I need the face of a toy boxing robot: a fierce, armoured mask that is also the target. A hit rocks the head back and a switch inside counts it. 100,000 a year.

Datum: floor under the waist, x left, y back, z up, mm. The rear half of the head meets yours at y = -5 and is screwed on from behind with two 2.3 x 8 screws at (±7.4, 201.5). The head swings on a 2.0 x 12 pin along x, at y = -5, z = 209. A fixed neck, 6.6 wide, enters from below with its front at y = -4; the head must stop against it after 10 degrees, at z = 190. The switch's plunger ends at y = -10.5, x = 1, z = 197. It closes after 0.6 mm at 0.35 N and has 2.4 mm of stroke. A chest lever 3 mm wide also pushes the chin, at y = -21.15, z = 191.3.

Blows of 0.5 N must count; a child may push with 20 N.

The face is a lever as well as a mask. A rib 1.4 mm thick runs from its inner wall to the plunger, 12 mm below the pin, so 0.6 mm of travel takes about 3 degrees. A blow at z = 200.5 closes the switch at 0.35 x 12 / 8.5 = 0.5 N, and one at the chin at 0.22 N. Higher up a blow needs more than the 0.5 N asked: 0.35 x 12 / 6 = 0.7 N at the eyes, z = 203. From the pin at z = 209 up to the crest at 217 no blow counts, however hard, because it can't rock the chin back. So the face meets the 0.5 N only up to z = 200.5, and misses it above. At the 10 degree stop the plunger has moved 12 x sin 10° = 2.1 mm, short of its 2.4 mm, so the neck takes a hard push and not the switch.

For the whole face to count, the hinge must change, and your neck and torso with it: a blow level with the pin never turns the head, so the pin must lie below the chin. With the pin at z = 180, on two legs of the head that pass through the torso's roof, and the plunger at z = 193, a blow at z = 190 closes the switch at 0.35 x 13 / 10 = 0.46 N, and any higher one at less. At 10 degrees the plunger has then moved 13 x sin 10° = 2.3 mm, still short of 2.4 mm. The rib moves down with the plunger, the stop's edge is set anew, and the chest lever must stop within 1.9 mm at the chin, before the head does. The head then stands above its pin, so a sample must show that jolts from driving and punching don't count as hits.

The stop is the front edge of the neck opening, set at y = -7.3 to give those 10 degrees.

I mould it in ABS with a 1.5 mm wall, drawn forwards, and spray it metallic blue. Each half of the head holds half of the pin's 2.15 mm bearing, which closes at its ends and keeps the pin in. Brow, cheeks, jaw and mask are raised facets. The eyes and the slit in the mask go only 0.45 mm into the wall and leave about 1 mm of it.

CAD program (FreeCAD, mm):

```python
"""Head front."""

import math
import FreeCAD as App
import Part
from FreeCAD import Vector

WALL = 1.5
DRAFT = 1.0
FINE_DRAFT = 0.6
SCREW_L = 8
PILOT = 1.86
BOSS = 4.6
SHAFT_FREE = 2.15
GROOVE_DEPTH = 0.45
HEAD_Y, HEAD_Z, HEAD_R, CHIN_Z, HEAD_PIVOT, HEAD_SWING = -5, 203.2, 13.4, 190, 209, 10
HEAD_CREST = [(2.6, -5.5, 217), (2.7, -10, 216.2), (3.5, -15.5, 212.6), (4.4, -18.6, 208), (0, -19.8, 206), (1.6, -19.6, 206.4), (5, -15, 209)]
HEAD_JEWEL = [(1.6, -16.5, 212.4), (1.6, -19, 209)]
HEAD_BROW = [(1, -19.3, 204.6), (7.6, -16.4, 206.3), (8, -16, 204.8), (2.5, -18.8, 203.8)]
HEAD_STRIPE = [(9.3, -8.5, 213), (10.5, -8.5, 211.8), (6.3, -16.2, 207), (7.6, -15.6, 206.6), (8.6, -13, 210.6), (9.6, -13, 209.6)]
HEAD_CHEEK = [(14, -7, 205), (12, -9.5, 209), (10.2, -15, 202.5), (5.2, -18.6, 198.5), (5.5, -17.5, 193.5), (11.5, -11, 196.5), (13.4, -8, 199.5)]
HEAD_JAW = [(12.3, -8, 197.5), (11.3, -12, 197.8), (6.8, -17, 193), (6.2, -16, 190.3), (10.5, -8, 191)]
HEAD_TUSK = [(4.7, -18.8, 201.8), (5.3, -19, 198.3), (2.6, -20, 199.3)]
HEAD_MASK = [(0, -21, 200.5), (5.2, -19.8, 195.7), (0, -22, 196.8), (3.5, -20, 190.3), (0, -21, 190.3), (5.8, -16.5, 191)]
HEAD_NOSE = [(0, -20.3, 205.5), (1.3, -19.6, 204), (0, -20.5, 202)]
HEAD_SLIT, CREST_LINE = (-0.35, 0.35, 192, 199), (2.3, 2.9, 208, 211.8)
HEAD_EYE = [(2.6, 202.6), (5, 201.8), (8, 204.3), (3.3, 203.5)]
HEAD_SCREWS = [((s * 7.4, 201.5), HEAD_Y) for s in (1, -1)]
NECK_W, NECK_Y = 6.6, (-4, 3)
HIT = (1, -6.5, 197)  # the middle of the hit switch's face
SWITCH_STEM = 4


def polar(radius, angle, about=(0, 0)):
    return about[0] + radius * math.cos(math.radians(angle)), about[1] + radius * math.sin(math.radians(angle))


def flipped(points):
    return [(-p[0], *p[1:]) for p in points]


def both(points):
    """Half of an outline or of a set of corners, completed by its mirror image."""
    return [*points, *(p for p in flipped(points)[::-1] if p[0])]


def rectangle(x0, x1, y0, y1):
    return [(x0, y0), (x1, y0), (x1, y1), (x0, y1)]


def polygon_face(points):
    return Part.Face(Part.makePolygon([*points, points[0]]))


def sewn(polygons):
    return Part.Solid(Part.Shell([polygon_face(p) for p in polygons]))


def facet_planes(corners):
    """Normal and distance of each facet of the convex body that the corners span."""
    found = {}
    for i, a in enumerate(corners):
        for j in range(i + 1, len(corners)):
            for c in corners[j + 1:]:
                normal = (corners[j] - a).cross(c - a)
                if normal.Length > 1e-6:
                    normal.normalize()
                    for n in (normal, normal * -1):
                        d = n.dot(a)
                        if all(n.dot(p) < d + 1e-7 for p in corners):
                            found[tuple(round(v, 5) + 0 for v in (n.x, n.y, n.z))] = (n, d)
    return list(found.values())


def polyhedron(planes):
    """The convex body behind all the planes."""
    polygons = []
    for n, d in planes:
        u = n.cross(Vector(1, 0, 0) if abs(n.x) < 0.9 else Vector(0, 1, 0))
        u.normalize()
        v = n.cross(u)
        ring = [n * d + u * i + v * j for i, j in rectangle(-900, 900, -900, 900)]
        for m, e in planes:
            if m is not n:
                past, kept = [m.dot(p) - e for p in ring], []
                for p, q, s, t in zip(ring, ring[1:] + ring[:1], past, past[1:] + past[:1]):
                    if s <= 0:
                        kept.append(p)
                    if s * t < 0:
                        kept.append(p + (q - p) * (s / (s - t)))
                ring = kept
        ring = [p for p, q in zip(ring, ring[1:] + ring[:1]) if (q - p).Length > 1e-6]
        if len(ring) > 2:
            polygons.append(ring)
    return sewn(polygons)


def crown(corners, base, wall=0.0):
    """A faceted dome through the corners that stands, with draft, on the plane at y = base. With wall: the room inside it."""
    corners = [Vector(*p) for p in corners]
    pull, lean = Vector(0, -1, 0), math.radians(DRAFT)
    planes = []
    for n, d in facet_planes(corners + [Vector(p.x, base, p.z) for p in corners]):
        if n.dot(pull) > math.sin(lean):
            planes.append((n, d - wall))
        elif n.dot(pull) > -0.5:
            side = Vector(n.x, 0, n.z)
            side.normalize()
            n = side * math.cos(lean) + pull * math.sin(lean)
            if all(n.dot(m) < 1 - 1e-10 for m, _ in planes):
                planes.append((n, max(side.dot(p) for p in corners) * math.cos(lean) - base * math.sin(lean) - wall))
    return polyhedron([*planes, (Vector(0, 1, 0), base + (1 if wall > 0 else 0))])


def plate(corners, depth=4, wall=0.0):
    """A small raised facet on a front face, rooted 'depth' behind its rearmost corner."""
    return crown(corners, max(p[1] for p in corners) + depth, wall)


def inset(outline, by):
    turn = math.copysign(1, sum(p[0] * q[1] - p[1] * q[0] for p, q in zip(outline, outline[1:] + outline[:1])))
    normals = [(turn * (p[1] - q[1]) / math.dist(p, q), turn * (q[0] - p[0]) / math.dist(p, q)) for p, q in zip(outline, outline[1:] + outline[:1])]
    return [tuple(v + by * (a + b) / (1 + m[0] * n[0] + m[1] * n[1]) for v, a, b in zip(p, m, n)) for p, m, n in zip(outline, normals[-1:] + normals, normals)]


def prism(outline, start, end, draft=FINE_DRAFT):
    """An outline in x and z extruded along y from start to end; it narrows by the draft, or widens if that is negative."""
    low = [Vector(x, start, z) for x, z in outline]
    high = [Vector(x, end, z) for x, z in inset(outline, abs(end - start) * math.tan(math.radians(draft)))]
    return sewn([low, high, *([low[i - 1], low[i], high[i], high[i - 1]] for i in range(len(low)))])


def post(at, start, end, d, draft=FINE_DRAFT):
    """A round post along y, d across at start, which narrows by the draft."""
    length = abs(end - start)
    return Part.makeCone(d / 2, d / 2 - length * math.tan(math.radians(draft)), length, Vector(at[0], start, at[1]), Vector(0, end - start, 0))


def paired(corner_sets):
    return [c for left in corner_sets for c in (left, flipped(left))]


def head_skin(wall=0.0):
    r = HEAD_R - wall
    profile = [(0, CHIN_Z + wall - 0.3), (8.8 - wall / 2, CHIN_Z + wall - 0.3), polar(r, -25, (0, HEAD_Z)), (r, HEAD_Z), polar(r, 45, (0, HEAD_Z)), (0, HEAD_Z + r)]
    p = [Vector(0, HEAD_Y + radius, z) for radius, z in profile]
    outline = Part.Wire([
        Part.LineSegment(p[0], p[1]).toShape(),
        Part.Arc(p[1], p[2], p[3]).toShape(),
        Part.Arc(p[3], p[4], p[5]).toShape(),
        Part.LineSegment(p[5], p[0]).toShape(),
    ])
    skull = Part.Face(outline).revolve(Vector(0, HEAD_Y, 0), Vector(0, 0, 1), 360)
    skin = skull.common(prism(rectangle(-30, 30, CHIN_Z + wall, 240), HEAD_Y + (1 if wall > 0 else 0), HEAD_Y - 40))
    skin = skin.fuse(plate(both(HEAD_MASK), 8, wall)).removeSplitter()
    if not wall:
        skin = skin.multiFuse([crown(both(HEAD_CREST), HEAD_Y), plate(both(HEAD_JEWEL), 2), plate(both(HEAD_NOSE), 2)]).removeSplitter()
        skin = skin.multiFuse([crown(c, HEAD_Y) for c in paired([HEAD_CHEEK, HEAD_JAW, HEAD_STRIPE])]).removeSplitter()
        skin = skin.multiFuse([plate(c, 3) for c in paired([HEAD_BROW, HEAD_TUSK])]).removeSplitter()
    return skin


def head_half(inside):
    """Half of the skull, with bearings for the cross pin; the edges of its neck opening are its stops."""
    bearings = [prism(rectangle(s * (NECK_W / 2 + 0.3), s * 7.3, HEAD_PIVOT - 2.4, HEAD_PIVOT + 2.4), HEAD_Y, HEAD_Y - 20, -FINE_DRAFT) for s in (1, -1)]
    swing = math.radians(HEAD_SWING)
    edge = HEAD_Y + (NECK_Y[0] - HEAD_Y - (HEAD_PIVOT - CHIN_Z) * math.sin(swing)) / math.cos(swing)
    hollow = head_skin(WALL).cut([*bearings, *inside])
    half = head_skin().cut(hollow)
    pin = Part.makeCylinder(SHAFT_FREE / 2, 12.4, Vector(-6.2, HEAD_Y, HEAD_PIVOT), Vector(1, 0, 0))
    neck = both([(NECK_W / 2 + 0.7, HEAD_Y + 1), (NECK_W / 2 + 0.5, edge)])
    opening = polygon_face([Vector(x, y, CHIN_Z - 1) for x, y in neck]).extrude(Vector(0, 0, 5))
    return half.cut([pin, opening]).removeSplitter()


x, y, z = HIT
striker = prism(rectangle(x - 0.7, x + 0.7, z - 1.5, z + 1.5), y - SWITCH_STEM, -25, -FINE_DRAFT)  # presses the hit switch
bosses = [post(at, meet, meet - 60, BOSS, -FINE_DRAFT) for at, meet in HEAD_SCREWS]
pilots = [post(at, meet + 1, meet - (SCREW_L - 0.3), PILOT) for at, meet in HEAD_SCREWS]
part = head_half([*bosses, striker]).cut(pilots)

groove_floor = head_skin(GROOVE_DEPTH)
part = part.cut([prism(eye, -13, -24, -DRAFT).cut(groove_floor) for eye in paired([HEAD_EYE])])
# The slit in the mask, and the lines beside the jewel
part = part.cut(prism(rectangle(*HEAD_SLIT), -19, -24, -DRAFT).cut(plate(both(HEAD_MASK), 8, GROOVE_DEPTH)))
crest_floor = crown(both(HEAD_CREST), HEAD_Y, GROOVE_DEPTH)
part = part.cut([prism(line, -14, -22, -DRAFT).cut(crest_floor) for line in paired([rectangle(*CREST_LINE)])])

result = part.removeSplitter()
Part.show(result)
```
